A servo motor's round flange, 128 mm across with its front face 5 mm ahead of the machine plate, needs a front ring that seats its screws and carries a bracket; we build 3,000 a year. Measured from the plate, with 90° at the top, six M5 mounting screws sit on a 118 mm circle from 0° every 60°, four M5 neck screws on a 92 mm circle from 0° every 90°, and a 4 mm dowel on that circle at 45°. A 104 mm disc, whose 80 mm thread reaches through to the flange, lies inside the ring from 14 to 19 mm and covers the neck screws' 5 mm high heads, each of which carries 625 N, while the light bracket takes one radial M5 at the top, 94.5 mm out and 9.5 mm ahead.

The screws need a firm floor, but the rest of a 17 mm deep ring can be air. That suits a die casting in A380, with only the rim's rear face and the flange's recess turned, and the holes drilled and tapped.

The floor lies at 8 mm. It leaves 3 mm of metal over the flange, and the neck screws' heads end at 13 mm, 1 mm short of the disc. A 104.6 mm bore clears the disc's edge, and an 82 mm hole its thread.

Eighteen pockets, 10.5 mm deep with 2° of draft, hollow the rim. Six of them take the mounting screws' heads, so these stay reachable from the front. Ribs of 1.5 and 3 mm at the mouth part the pockets.

The bracket's thread sits in a lug. A slot through the lug leaves walls of about 5 mm at its sides and outer edge, so there is no thick lump to turn porous round the M5 thread, which runs right through the outer wall. The lug's foot, between the slot and the rim's pockets, is still about 8 mm thick and may hold pores, but no hole or thread is cut there.

The part in build123d (millimetres):

```python
"""Ribbed ring."""

from functools import cache
from math import cos, radians, sin, tan
from build123d import *

DOWEL_PLAY = 0.2
EDGE, LEAD_IN = 0.3, 0.5
STOCK = 0.6
CORE_DRAFT = 2
PIN_DRAFT = 1.5
CAST_R = 0.8
CLEAR = {3: 3.4, 5: 5.5}
FLANGE_D = 128
FLANGE_T = 5
MOUNT_PCD = 118
MOUNT_HOLE = 6
NECK_PCD = 92
NECK_DOWEL_D = 4
NECK_ANGLES = range(0, 360, 90)
DOWEL_ANGLE = 45
RING_D, RING_BACK, RING_FRONT, RING_FLOOR, RING_BORE, RING_HOLE = 131, 1.5, 18.5, 8, 104.6, 82
POCKET_R, SCREW_POCKET_R, SCREW_POCKET_HALF, THIN_RIB, WIDE_RIB, RIB_PAD = (55.2, 63.6), (54, 63.9), 6.5, 1.5, 3, 5.5
SCREW_POCKET_FLOOR_R = 0.5  # leaves a flat for the head of an M5 screw
LUG_R, LUG_HALF, LUG_BACK, LUG_FRONT, LUG_WALL, LUG_CORNER, LUG_ROOT = 94.5, 24.5, 2.5, 16, 5, 9, 5
SLOT_R, SLOT_CORNER, LUG_EDGE, LUG_THREAD, X_LUG_THREAD = 71.5, 6, 1, 5, 9.5


def slope(length, degrees):
    """What a diameter changes by over a drafted length."""
    return 2 * length * tan(radians(degrees))


def polar(r, degrees):
    return r * cos(radians(degrees)), r * sin(radians(degrees))


def circle_of(pcd, angles):
    return [polar(pcd / 2, a) for a in angles]


class Round(float):
    """A corner's radius, in place of its chamfer."""


def chamfered(rows):
    """The corners of a closed profile as (diameter, z), with its chamfers cut."""
    corners = []
    for before, row, after in zip(rows[-1:] + rows[:-1], rows, rows[1:] + rows[:1]):
        here = Vector(row[0] / 2, row[1])
        cut = [here + (Vector(n[0] / 2, n[1]) - here).normalized() * row[2] for n in (before, after)] if row[2:] else [here]
        corners += [(2 * p.X, p.Y) for p in cut]
    return corners


def half_section(rows):
    rounds = [row for row in rows if isinstance(row[-1], Round)]
    with BuildSketch(Plane.XZ) as section:
        with BuildLine():
            Polyline([(d / 2, z) for d, z in chamfered([row[:2] if row in rounds else row for row in rows])], close=True)
        make_face()
        for d, z, radius in rounds:
            fillet(section.vertices().sort_by_distance((d / 2, z))[0], radius)
    return section.sketch


class Bore(BasePartObject):
    """A round hole of any profile, sunk along -Z at each location."""

    def __init__(self, rows):
        tool = Solid.revolve(half_section([(0, rows[0][1]), *rows, *([(0, rows[-1][1])] if rows[-1][0] else [])]).face(), 360, Axis.Z)
        super().__init__(tool, mode=Mode.SUBTRACT)


class Pocket(BasePartObject):
    """A cast pocket under its outline, with draft and a radius round its floor."""

    def __init__(self, outline, depth, draft, radius=CAST_R):
        tool = Solid.extrude_taper(outline.face(), (0, 0, -depth), draft)
        super().__init__(tool.fillet(radius, tool.faces().sort_by(Axis.Z)[0].edges()), mode=Mode.SUBTRACT)


def facing(z, way=1):
    """A face square to the axis that looks toward the front (1) or the rear (-1), as places for holes."""
    return lambda points: Locations([Location((x, y, z), (0 if way > 0 else 180, 0, 0)) for x, y in points])


def on_top(level, points):
    """Places on the top face, given as (across, along)."""
    return Locations([Location((x, level, z), (-90, 0, 0)) for x, z in points])


def sector(radii, angles, ribs, corner, z):
    """A pocket between two radii and two radial ribs."""
    first, last = ([Vector(polar(r, a)) + Vector(polar(shift, a + 90)) for r in (0.7 * radii[0], 2 * radii[1])] for a,
                   shift in zip(angles, (ribs[0] / 2, -ribs[1] / 2)))
    with BuildSketch(Plane.XY.offset(z)) as pocket:
        Circle(radii[1])
        Circle(radii[0], mode=Mode.SUBTRACT)
        Polygon(*first, polar(2 * radii[1], sum(angles) / 2), *last[::-1], align=None, mode=Mode.INTERSECT)
        fillet([v for v in pocket.vertices() if abs(v.Y) > 1e-3], corner)
    return pocket.sketch


MOUNT_HOLES, NECK_SCREWS = circle_of(MOUNT_PCD, range(0, 360, 60)), circle_of(NECK_PCD, NECK_ANGLES)
NECK_DOWEL = polar(NECK_PCD / 2, DOWEL_ANGLE)
RING_SEAT = [(FLANGE_D, RING_BACK, EDGE), (FLANGE_D, FLANGE_T), (RING_HOLE - 4, FLANGE_T)]
X_RING_PARTING = LUG_BACK + 1.5


def lug_outline():
    with BuildSketch(Plane.XY.offset(X_RING_PARTING)) as lug:
        Circle(LUG_R)
        Polygon((0, 0), polar(2 * LUG_R, 90 - LUG_HALF), polar(2 * LUG_R, 90 + LUG_HALF), align=None, mode=Mode.INTERSECT)
        fillet(lug.vertices().group_by(Axis.Y)[-1], LUG_CORNER)
        Circle(RING_D / 2 - 0.2)
        fillet([v for v in lug.vertices() if 50 < v.Y < RING_D / 2], LUG_ROOT)
    return lug.sketch


@cache
def cast_ribbed_ring():
    depth = RING_FRONT - RING_FLOOR
    slot = sector((SLOT_R, LUG_R - LUG_WALL), (90 - LUG_HALF, 90 + LUG_HALF), [2 * LUG_WALL] * 2, SLOT_CORNER, X_RING_PARTING)
    with BuildPart() as ring:
        for face in (LUG_FRONT, LUG_BACK):
            extrude(lug_outline(), face - X_RING_PARTING, taper=1)
            extrude(slot, face - X_RING_PARTING, taper=-PIN_DRAFT, mode=Mode.SUBTRACT)
        levels = ring.edges().group_by(Axis.Z)
        fillet(levels[0] + levels[-1], LUG_EDGE)
        revolve(half_section([(0, RING_BACK - STOCK), (RING_D - 0.1, RING_BACK - STOCK), (RING_D, X_RING_PARTING),
                              (RING_D - slope(RING_FRONT - X_RING_PARTING, 1), RING_FRONT, LEAD_IN), (0, RING_FRONT)]))
        # The rear recess takes the flange; the ledge behind the 104 mm disc takes the neck screws
        Bore([(RING_BORE + slope(depth, 1), RING_FRONT), (RING_BORE, RING_FLOOR, Round(CAST_R)), (RING_HOLE + 0.3, RING_FLOOR),
              (RING_HOLE, FLANGE_T - STOCK), (FLANGE_D - 2 * STOCK - 0.3, FLANGE_T - STOCK, Round(CAST_R)),
              (FLANGE_D - 2 * STOCK, RING_BACK - STOCK)])
        for a in range(0, 360, 60):
            Pocket(sector(SCREW_POCKET_R, (a - SCREW_POCKET_HALF, a + SCREW_POCKET_HALF), [THIN_RIB] * 2, 3, RING_FRONT), depth, CORE_DRAFT,
                   SCREW_POCKET_FLOOR_R)
            Pocket(sector(POCKET_R, (a + SCREW_POCKET_HALF, a + 30), (THIN_RIB, WIDE_RIB), 1.5, RING_FRONT), depth, CORE_DRAFT)
            Pocket(sector(POCKET_R, (a + 30, a + 60 - SCREW_POCKET_HALF), (WIDE_RIB, THIN_RIB), 1.5, RING_FRONT), depth, CORE_DRAFT)
        with facing(RING_FLOOR)(circle_of(sum(POCKET_R), range(30, 360, 60))):
            Cone((RIB_PAD + slope(depth, CORE_DRAFT)) / 2, RIB_PAD / 2, depth, align=(Align.CENTER, Align.CENTER, Align.MIN))
    return ring.part


with BuildPart() as ring:
    add(cast_ribbed_ring())
    revolve(half_section([(RING_D + 4, RING_BACK - 2), (RING_D + 4, RING_BACK), *RING_SEAT, (RING_SEAT[-1][0], RING_BACK - 2)]),
            mode=Mode.SUBTRACT)
    for holes, d in ((MOUNT_HOLES, MOUNT_HOLE), (NECK_SCREWS, CLEAR[5]), ([NECK_DOWEL], NECK_DOWEL_D + DOWEL_PLAY)):
        with facing(RING_FLOOR)(holes):
            Bore([(d, 0), (d, -RING_FLOOR)])
    with on_top(LUG_R, [(0, X_LUG_THREAD)]):
        Bore([(LUG_THREAD, 1), (LUG_THREAD, -LUG_WALL - 2)])

result = ring.part
```
